Design the wall that closes the rear of the engine bay and of both side housings on a work platform. x counts from the machine's centre, z from the floor plate it stands on.

The floor is 1,359 wide. The housings' sides lean in 6° and end at z 464. Two frame rails cross above: underside z 369 out to x ±285, then a 45° bevel to x ±335. A 160 × 120 spine, centred at z 309, butts against the rear face and brings in part of a 21 kN axle load.

Side panels take screws of 6.3 mm at (±655, 42), (±635, 231) and (±615, 422). Hoses pass in bought edge grommets, for openings 90 wide and 96 high with 23 mm corners, at (±225, 309) and (-234, 79). A prop hangs on two M12 at (420, 84) and (420, 384); a hand pump on two M8 at (522, 66) and (618, 66). Hot, oily, washed down. One per machine, 60 a year.

One flat plate can do all of this, so I laser-cut it from 6 mm S355 and weld it in. Floor, rails and spine hold it at the bottom, the top and the middle, and it needs no flanges.

The outline follows its neighbours. The outer edges lean 6° with the housings, from 679 mm off the centre at the floor to 631 at the top. Between the rails the top edge lies at z 369, level with their undersides and with the top of the spine. Beside each rail the plate lies against the bevel without a gap. It stands about 1 mm off the rail's upright side, and some 2.5 mm at the rail's bend, which a weld bridges, and runs up to z 464 to close the housing.

The three grommet openings are cut to the bought size. The upper two start 180 mm from the centre, so 100 mm of whole plate remains beside the spine, where its load comes in. Panel screws get 7 mm holes, the M12 bolts 13.5 and the M8 bolts 9. That clearance lets the fitted pieces find their places after welding has moved the plate a little.

The part in FreeCAD (millimetres):

```python
"""Rear bulkhead. Here z counts from the ground, and the floor plate's top lies at z 236."""

import math
import FreeCAD as App
import Part
from FreeCAD import Vector

WEB = 6
STRAP = 8
RAIL = (60, 100, STRAP)
RAIL_X = 305
RAIL_Z = 605
RAIL_BEVEL = 50
BAY_X = 680
PAN_Z = 230
BAY_TOP = 700
BAY_LEAN = 6
FLOOR_Z = PAN_Z + WEB
PANEL_FLANGE = 32
PANEL_SCREWS = (50, 240, 432)
SUCTION = (370, 315)
SUCTION_X = -228
HAND_PUMP_AT, HAND_PUMP_SCREWS = (570, 302), [(-48, 0), (48, 0)]  # inside the right housing: it raises the deck over a dead engine
HOSE_PORT, PORT_SIZE = [(x, 545) for x in (-225, 225)], (45, 48, 23)  # half its width and height, its corners
PROP_AT = (420, 470)
PROP_SCREWS = (-150, 150)
Y = Vector(0, 1, 0)
SIDES = (-1, 1)


def mirrored(half):
    """The corners of an outline's right half, and their mirror images."""
    return half + [(-x, z) for x, z in reversed(half)]


def bay_edge(z):
    return BAY_X - (z - PAN_Z) * math.tan(math.radians(BAY_LEAN))


PANEL = App.Placement(Vector(BAY_X, 0, PAN_Z), App.Rotation(Y, -BAY_LEAN))  # the outer face of the right housing


def hose_port(x, z, size):
    w, h, r = size
    box = Part.makeBox(2 * w, WEB + 2, 2 * h, Vector(x - w, -WEB / 2 - 1, z - h))
    return box.makeFillet(r, [e for e in box.Edges if abs(e.CenterOfMass.y) < 1e-6])


REAR_PORTS = HOSE_PORT + [(SUCTION_X - 6, SUCTION[1])]
more = [(PROP_AT[0], PROP_AT[1] + z, 13.5) for z in PROP_SCREWS] + [(HAND_PUMP_AT[0] + x, HAND_PUMP_AT[1] + z, 9) for x, z in HAND_PUMP_SCREWS]

rail = RAIL_X + RAIL[0] / 2
screws = [PANEL.multVec(Vector(-PANEL_FLANGE + 12, 0, z)) for z in PANEL_SCREWS]
corners = mirrored([(bay_edge(FLOOR_Z), FLOOR_Z), (bay_edge(BAY_TOP), BAY_TOP), (rail + 1, BAY_TOP),
                    (rail + 1, RAIL_Z + RAIL_BEVEL + 1), (rail - RAIL_BEVEL, RAIL_Z)])
points = [Vector(x, -WEB / 2, z) for x, z in corners]
plate = Part.Face(Part.makePolygon(points + points[:1])).extrude(Y * WEB)

# the four corners along the top
plate = plate.makeFillet(5, [e for e in plate.Edges
                             if abs(e.CenterOfMass.y) < 1e-6 and abs(e.CenterOfMass.z - BAY_TOP) < 1e-6])

holes = [(s * v.x, v.z, 7) for v in screws for s in SIDES] + more
cuts = [Part.makeCylinder(d / 2, WEB + 2, Vector(x, -WEB / 2 - 1, z), Y) for x, z, d in holes]
cuts += [hose_port(x, z, PORT_SIZE) for x, z in REAR_PORTS]

result = plate.cut(cuts)
Part.show(result)
```
